- Seals the turning stem of a hose valve where it leaves the body. A weep must be curable by tightening the nut above.
- Datum: the flat end of the valve's neck, outwards positive.
- Below, at 0: a steel washer, 16.3 mm outside with a 9.1 mm hole, flush with the neck's rim, which reaches 18.8 mm and has a 0.6 mm chamfer outside that.
- Inside: a smooth 8.85 mm brass shank, which turns four times and slides 6 mm between shut and open. Its tip is 7.6 mm.
- Outside and above, with the nut at its working position: a 19 mm bore up to 2.6, threaded M20 x 1 up to 1.4, then a 45° cone to 15 mm at 4.6, then a flat roof with a 9.0 mm hole.
- The nut can advance another 1.4 mm.
- Pressure: up to 8.6 bar when the valve is open and the hose nozzle shut.
- Fresh water to 70 °C; 20,000 a year.

Rubber seals here only if it is pressed against the shank and has nowhere to escape, so the ring is sized by volume. The gland holds 910 mm³ and the ring has 967 mm³. The nut's free thread and the neck's chamfer take about 20 mm³ of the 57 mm³ surplus. The rest stops the nut up to 0.16 mm short of its working position, where it still covers all of the neck's thread.

The ring is 5.2 mm tall against a 4.6 mm gland, a squeeze of 11.5%, or 8.5% with the nut 0.16 mm short. Its outside is 18 mm, so it drops freely into the 19 mm bore and then swells to fill it. The top 2 mm is a 45° cone that matches the nut's, which turns the nut's push partly inwards onto the shank. The hole is 7.85 mm, 1 mm under the shank, so it grips before the nut is tight, yet still starts over the 7.6 mm tip.

The material is EPDM for hot water. The cone calls for compression moulding, with the mould parted at the cone's foot.

CAD program (CadQuery, mm):

```python
"""Packing. Cone packing at its free size; the nut squeezes it onto the neck's rim and the shank until it fills the gland."""

import cadquery as cq

NECK_END = 24.5
PACKING_D, PACKING_CONE, PACKING_SQUEEZE, PACKING_GRIP = 18, 2, 0.6, 1  # its volume is 6% over the gland's
NUT_AT = 19.7
NUT_HOLE = 9
GLAND_DEPTH = 9.4
SHANK_D = NUT_HOLE - 0.15
PACKING_T = NUT_AT + GLAND_DEPTH - NECK_END + PACKING_SQUEEZE
PACKING = [(PACKING_D, 0), (PACKING_D, PACKING_T - PACKING_CONE), (PACKING_D - 2 * PACKING_CONE, PACKING_T)]


def turned(outline):
    """Revolves an outline of (diameter, height) points about the Z axis."""
    points = [(0, outline[0][1]), *outline, (0, outline[-1][1])]
    return (
        cq.Workplane("XZ")
        .polyline([(d / 2, z) for d, z in points])
        .close()
        .revolve(360, (0, 0), (0, 1))
    )


result = turned(PACKING).cut(cq.Workplane("XY").circle((SHANK_D - PACKING_GRIP) / 2).extrude(PACKING_T))
```
